Design the bracket that holds a hose saddle behind a robot's turret. The hose is a 36 mm conduit that runs level from side to side.

The turret offers a flat pad that faces backward, 34 mm high and 69 mm wide; its centre is the datum. The saddle's seat looks up. Its centre lies 106 mm behind the datum, 138 mm below it and 18.5 mm toward the lower arm's side. The saddle's foot is 76 × 25 mm, with two holes for M5 screws 64 mm apart in the front-to-back direction, and its top stands about 42 mm above the seat. Keep the hose's path free on both sides of the saddle. The hose pulls with up to 50 N in any direction. There is metal dust, and 300 are needed a year.

At 300 a year, one laser-cut blank with three bends saves welding. It is 5 mm S355MC, zinc plated. This cold-forming grade bends on an inside radius of one thickness, for which plain S355 is not meant.

A tab with two M6 holes lies on the pad. Beside the pad, a 28 mm high strip runs backward. From it a leg drops and turns level through two 45° bends, into a shelf with two tapped M5 holes for the saddle.

The hose decides where the leg goes. The leg is only 19 mm wide and stands at the front of the shelf, 8 mm clear of the conduit, which passes beside it and under the strip.

That makes the leg the weakest section. The pull acts up to about 120 mm from its top: 50 × 120 = 6,000 N mm on 19 × 5² / 6 = 79 mm³, or 76 MPa. S355 yields at 355.

The model, in build123d:

```python
"""Tee bracket. Holds a hose saddle behind the turret.

Its origin lies in the plane of the pad's face, level with the pad's centre and 45.5 mm from it, away from the lower arm.
x looks forward, y up, and z toward the lower arm's side.
"""

import math
from build123d import *

PITCH = {3: 0.5, 4: 0.7, 5: 0.8, 6: 1, 8: 1.25, 10: 1.5, 12: 1.75, 16: 2}
CLEAR = {3: 3.4, 4: 4.5, 5: 5.5, 6: 6.6, 8: 9, 10: 11, 12: 13.5, 16: 17.5}
SHEET, BRACKET_T, BEND_K = 3, 5, 0.38
TEE_SCREWS = (18, 38)
SADDLE_SPAN = 64
CUT, CENTRE = Mode.SUBTRACT, [(0, 0)]
WAYS = {"+X": (1, 0, 0), "-X": (-1, 0, 0), "+Y": (0, 1, 0), "-Y": (0, -1, 0), "+Z": (0, 0, 1), "-Z": (0, 0, -1)}


def at(way, level, spots=CENTRE):
    """Places on a face that looks along way, each with its z out of the face."""
    k = "XYZ".index(way[1])
    return [Location(Plane((*s[:k], level, *s[k:2]), (0, 1, 0) if k == 0 else (1, 0, 0), WAYS[way])) for s in spots]


def polar(radius, angle, centre=(0, 0)):
    return centre[0] + radius * math.cos(math.radians(angle)), centre[1] + radius * math.sin(math.radians(angle))


def ring(circle, count, start=0, centre=(0, 0)):
    return [polar(circle / 2, start + 360 * k / count, centre) for k in range(count)]


def disc(d, centre=(0, 0)):
    return [(*centre, d / 2)]


def corners(*points):
    """An anticlockwise polygon (u, v) or (u, v, radius), as the circles that its outline wraps; hollow corners get a negative radius."""
    circles = []
    for before, here, after in zip(points[-1:] + points[:-1], points, points[1:] + points[:1]):
        a, b = ((Vector(*p[:2]) - Vector(*here[:2])).normalized() for p in (before, after))
        radius, sine = (here[2] if len(here) > 2 else 0), b.cross(a).Z
        centre = Vector(*here[:2]) + (a + b) * (radius / abs(sine) if radius else 0)
        circles.append((centre.X, centre.Y, math.copysign(radius, sine)))
    return circles


def outline(circles, inset=0):
    """The face inside a band of tangents and arcs that runs anticlockwise round circles (u, v, radius)."""
    circles = [(Vector(u, v), r - inset) for u, v, r in circles]
    if len(circles) == 1:
        return Face(Wire.make_circle(circles[0][1], Plane(circles[0][0])))
    spans, edges = [], []
    for (a, ra), (b, rb) in zip(circles, circles[1:] + circles[:1]):
        heading = (b - a).normalized().rotate(Axis.Z, math.degrees(math.asin((ra - rb) / (b - a).length)))
        out = heading.rotate(Axis.Z, -90)
        spans.append((a + out * ra, b + out * rb, heading))
    for (start, end, heading), following in zip(spans, spans[1:] + spans[:1]):
        edges.append(Edge.make_line(start, end))
        if (following[0] - end).length > 1e-6:
            edges.append(Edge.make_tangent_arc(end, heading, following[0]))
    return Face(Wire(edges))


def spun(profile):
    """The solid of a closed profile (diameter, z) about z."""
    return Solid.revolve(Face(Wire.make_polygon([(d / 2, 0, z) for d, z in profile])), 360, Axis.Z)


def sink_tool(way, level, spots, profile):
    add([place * spun([(0, 0), *profile]) for place in at(way, level, spots)], mode=CUT)


def drill_point(d, depth, tip=140):
    return [(d, -depth), (0, -depth - d / 2 * math.tan(math.radians(90 - tip / 2)))]


def tapped(way, level, spots, size, depth, pitch=None):
    pitch = pitch or PITCH[size]
    core = round(size - pitch, 1)
    sink_tool(way, level, spots, [(size, 0), (size, -depth), (core, -depth), *drill_point(core, depth + 2 * pitch)])


def bend_allowance(angle, thickness=SHEET):
    return math.radians(abs(angle)) * thickness * (1 + BEND_K)


def setback(angle, thickness=SHEET):
    """From a bend's line in the flat to the outside corner of the bent piece."""
    return 2 * thickness * math.tan(math.radians(abs(angle) / 2)) - bend_allowance(angle, thickness) / 2


def sheet_metal(circles, holes=(), bends=(), thickness=SHEET, windows=()):
    """A blank with holes (u, v, d), folded along bends (from, to, angle) with a radius of one thickness; each flap lies left of its line."""
    openings = [*windows, *(disc(d, (u, v)) for u, v, d in holes)]
    sheet = Solid.extrude(Face(outline(circles).outer_wire(), [outline(opening).outer_wire() for opening in openings]), (0, 0, thickness))
    for start, end, angle in bends:
        line, width = Vector(*end) - Vector(*start), bend_allowance(angle, thickness)
        frame = Location(Plane(start, line, (0, 0, 1))) * Pos(0, -width / 2)
        across = line.normalized().rotate(Axis.Z, 90)
        strip = frame * Solid.make_box(line.length, width, thickness)
        rest, flap = sorted(sheet.cut(strip).solids(), key=lambda s: s.is_inside(strip.center() + across * (width / 2 + 0.1)))
        hinge = Axis((frame * Pos(0, 0, 2 * thickness if angle > 0 else -thickness)).position, line * angle)
        sheet = rest.fuse(Solid.revolve(strip.faces().sort_by(Axis((0, 0, 0), across))[0], abs(angle), hinge), flap.translate(across * -width).rotate(hinge, abs(angle)))
    add(sheet)


QUARTER, EIGHTH = setback(90, BRACKET_T), setback(45, BRACKET_T)
TEE_SADDLE, TEE_DROP = (-106, 64), 143

tab, knee, slope = -QUARTER, -103 + EIGHTH, math.hypot(TEE_DROP - 103, TEE_DROP - 103)
ankle = knee - slope + 2 * EIGHTH
toe = ankle - (TEE_SADDLE[1] - (TEE_DROP - 103)) + EIGHTH - 15
leg = [(-80, -14, 6), (-80, ankle - 7, 3), (-146, ankle - 7, 4), (-146, toe, 4), (-61, toe, 4), (-61, -14, 6)]
with BuildPart() as bracket:
    sheet_metal(
        corners((-149, -14, 6), *leg, (tab + 46, -14, 4), (tab + 46, 14, 4), (-149, 14, 6)),
        [(-140, 1, CLEAR[5]), (-72, 1, CLEAR[5]), *((tab - QUARTER + BRACKET_T + y, 0, CLEAR[6]) for y in TEE_SCREWS)],
        [((-61, ankle), (-80, ankle), 45), ((-61, knee), (-80, knee), 45), ((tab, 14), (tab, -14), 90)],
        BRACKET_T,
    )
    tapped("-Y", -TEE_DROP, ring(SADDLE_SPAN, 2, 0, TEE_SADDLE), 5, BRACKET_T + 2)

result = bracket.part
```
